Under a quadcopter hangs a carrier for a 50 mm wide payload module; this piece is its right wall and also the right-hand landing skid. Coordinates in mm: x out from the centre line, y aft, z up from the ground. The frame's underside is at z = 58, with M3 threads at x = 17, y = −72 and x = 19, y = 42, and 5.7 mm screw heads standing down at x = 19.5, y = −30 and at x = 31, y = −16. A curved band that bears the module lies against the wall's inner face at x = 29, held at y = −27, z = 30 and 40 by 3 mm rivets. The module's own 20 mm strap must pass through near y = 14, z = 27. A drifting landing puts 75 N sideways on this wall at ground level. The yearly number is 10,000.

One bent sheet can be wall, skid and fixing. I stamp it from 2 mm 5052-H32, which bends without cracking and yields at 193 MPa.

Two flanges turn inward under the frame. The front one is 58 mm long and runs on past the window to above the rivets, because the sideways load goes up there. A 7 mm hole in it clears the inner screw head, and it ends 2 mm short of the outer one, under which the wall dips to z = 50. The rear flange is 22 mm long.

The lower edge touches the ground in front, from about y = −74 to −54, and again from 41 to 50. Between them it rises to 20 mm, which saves metal. A narrow fin runs on aft.

The 33 × 26 mm window lightens the wall and leaves 25 mm of metal beside it under the front flange. With the band holding the wall's foot upright, 75 N × 21 mm / 17 mm³ = 93 MPa. Its corners have a 6 mm radius to keep the peak down. The strap's slot is 22 × 4 mm.

The model, in FreeCAD:

```python
"""Right cradle. Here x runs to the craft's left, so this wall lies at negative x; y and z are the brief's."""

import math
import FreeCAD as App
import Part
from FreeCAD import Vector

Z_BELLY = 58
ROTOR_X, ROTOR_Y = 175, 157.5
REAR_POST = (31, -16)
TAIL_POST = (19, 42)
M3_FREE = 3.4
ARM_SCREW = 18  # second screw, inboard of the post
REAR_RUN = Vector(ROTOR_X, ROTOR_Y, 0) - Vector(*REAR_POST, 0)
CRADLE_W, CRADLE_T, CRADLE_R, CRADLE_CORNER = 62, 2, 2, 3
CRADLE_FLANGES, FLANGE_W = [(-79, -21), (26, 48)], 21  # the front one runs on past the window, over the band's rivets
FLANGE_HOLE = 7  # clears the head of the rear arm's screw
CRADLE_SCREW, CRADLE_DIP = (17, -72), 50  # top of the wall between the flanges
CRADLE_WAIST, REAR_SKID = 20, (38, 52)  # the walls' lower edge; it comes down to the floor at the front and here
FRONT_SKID = [(-52, 0, 12), (-24, 9, 8), (-16, CRADLE_WAIST, 4)]  # y, z, radius
CRADLE_FIN = [(85, CRADLE_WAIST, 4), (90, 26, 4), (109, 26.5, 2), (109, 35, 2)]  # y, z, radius
CRADLE_WINDOW = (-55.5, 37, 33, 26, 6)  # y, z, length, height, radius
STRAP_SLOT = (14, 27.5, 22, 4)  # the module's own strap passes here, and holds its rear end
BAND_FRONT = (-37, -70)
BAND_REAR = (-17, -55)
RIVET_Y, RIVET_Z, RIVET_HOLE = (BAND_FRONT[0] + BAND_REAR[0]) / 2, (30, 40), 3.1


def rounded(corners):
    """A face through (x, y, radius) corners."""
    points, edges, ends = [Vector(c[0], c[1], 0) for c in corners], [], []
    for k, p in enumerate(points):
        r = corners[k][2]
        if not r:
            ends.append((p, p, p))
            continue
        a = (points[k - 1] - p).normalize()
        b = (points[(k + 1) % len(points)] - p).normalize()
        half = a.getAngle(b) / 2
        reach = r / math.tan(half)
        ends.append((p + a * reach, p + (a + b).normalize() * (r / math.sin(half) - r), p + b * reach))
    for k, (start, middle, end) in enumerate(ends):
        previous = ends[k - 1][2]
        if (start - previous).Length > 1e-6:  # a slot's ends have no straight part
            edges.append(Part.LineSegment(previous, start).toShape())
        if corners[k][2]:
            edges.append(Part.Arc(start, middle, end).toShape())
    return Part.Face(Part.Wire(edges))


def rounded_rectangle(x, y, length, height, radius):
    """A face centred on (x, y)."""
    dx, dy = length / 2, height / 2
    return rounded([(x - dx, y - dy, radius), (x + dx, y - dy, radius), (x + dx, y + dy, radius), (x - dx, y + dy, radius)])


def quarter_bend(outer, thick):
    """A sheet's section round a bend about y: from +x up."""
    inner, c = outer - thick, math.sqrt(0.5)
    return Part.Face(Part.Wire([
        Part.LineSegment(Vector(inner, 0, 0), Vector(outer, 0, 0)).toShape(),
        Part.Arc(Vector(outer, 0, 0), Vector(outer * c, 0, outer * c), Vector(0, 0, outer)).toShape(),
        Part.LineSegment(Vector(0, 0, outer), Vector(0, 0, inner)).toShape(),
        Part.Arc(Vector(0, 0, inner), Vector(inner * c, 0, inner * c), Vector(inner, 0, 0)).toShape(),
    ]))


def inner_screw(post, run):
    p = Vector(*post, 0) - Vector(run).normalize() * ARM_SCREW
    return p.x, p.y


def cradle_wall():
    """One wall as (y, z, radius): from the front along both skids, round the fin and back by the flanges' roots."""
    top, (front, front_end), (rear, rear_end) = Z_BELLY - CRADLE_T - CRADLE_R, *CRADLE_FLANGES
    skid = [(REAR_SKID[0] - 4, CRADLE_WAIST, 4), (REAR_SKID[0], 0, 4), (REAR_SKID[1], 0, 4), (REAR_SKID[1] + 10, CRADLE_WAIST, 8)]
    return [(front, top, 0), (front, 0, 5), *FRONT_SKID, *skid, *CRADLE_FIN,
            (rear_end, CRADLE_DIP, 2), (rear_end, top, 0), (rear, top, 0), (rear, CRADLE_DIP, 2), (front_end, CRADLE_DIP, 2), (front_end, top, 0)]


def cradle_tab(root, tip, span):
    return rounded([(root, span[0], 0), (tip, span[0], CRADLE_CORNER), (tip, span[1], CRADLE_CORNER), (root, span[1], 0)])


def make_left_cradle():
    half, outer = CRADLE_W / 2, CRADLE_R + CRADLE_T
    # the wall is drawn flat, as (y, z), then stood up
    inward = Vector(0, 0, -CRADLE_T)
    openings = [
        rounded_rectangle(*CRADLE_WINDOW).extrude(inward),
        rounded_rectangle(*STRAP_SLOT, STRAP_SLOT[3] / 2).extrude(inward),
    ]
    openings += [Part.makeCylinder(RIVET_HOLE / 2, CRADLE_T, Vector(RIVET_Y, z, -CRADLE_T)) for z in RIVET_Z]
    wall = rounded(cradle_wall()).extrude(inward).cut(openings)
    stand = App.Placement(Vector(half, 0, 0), App.Rotation(Vector(1, 1, 1), 120))
    wall = wall.transformed(stand.toMatrix())

    flanges = []
    for y0, y1 in CRADLE_FLANGES:
        bend = quarter_bend(outer, CRADLE_T).translated(Vector(half - outer, y0, Z_BELLY - outer))
        flanges.append(bend.extrude(Vector(0, y1 - y0, 0)))
        tab = cradle_tab(half - outer, half - FLANGE_W, (y0, y1)).translated(Vector(0, 0, Z_BELLY - CRADLE_T))
        flanges.append(tab.extrude(Vector(0, 0, CRADLE_T)))

    holes = [Part.makeCylinder(M3_FREE / 2, CRADLE_T, Vector(*p, Z_BELLY - CRADLE_T)) for p in (CRADLE_SCREW, TAIL_POST)]
    holes.append(Part.makeCylinder(FLANGE_HOLE / 2, CRADLE_T, Vector(*inner_screw(REAR_POST, REAR_RUN), Z_BELLY - CRADLE_T)))
    return wall.multiFuse(flanges).cut(holes).removeSplitter()


result = make_left_cradle().mirror(Vector(0, 0, 0), Vector(1, 0, 0))
Part.show(result)
```
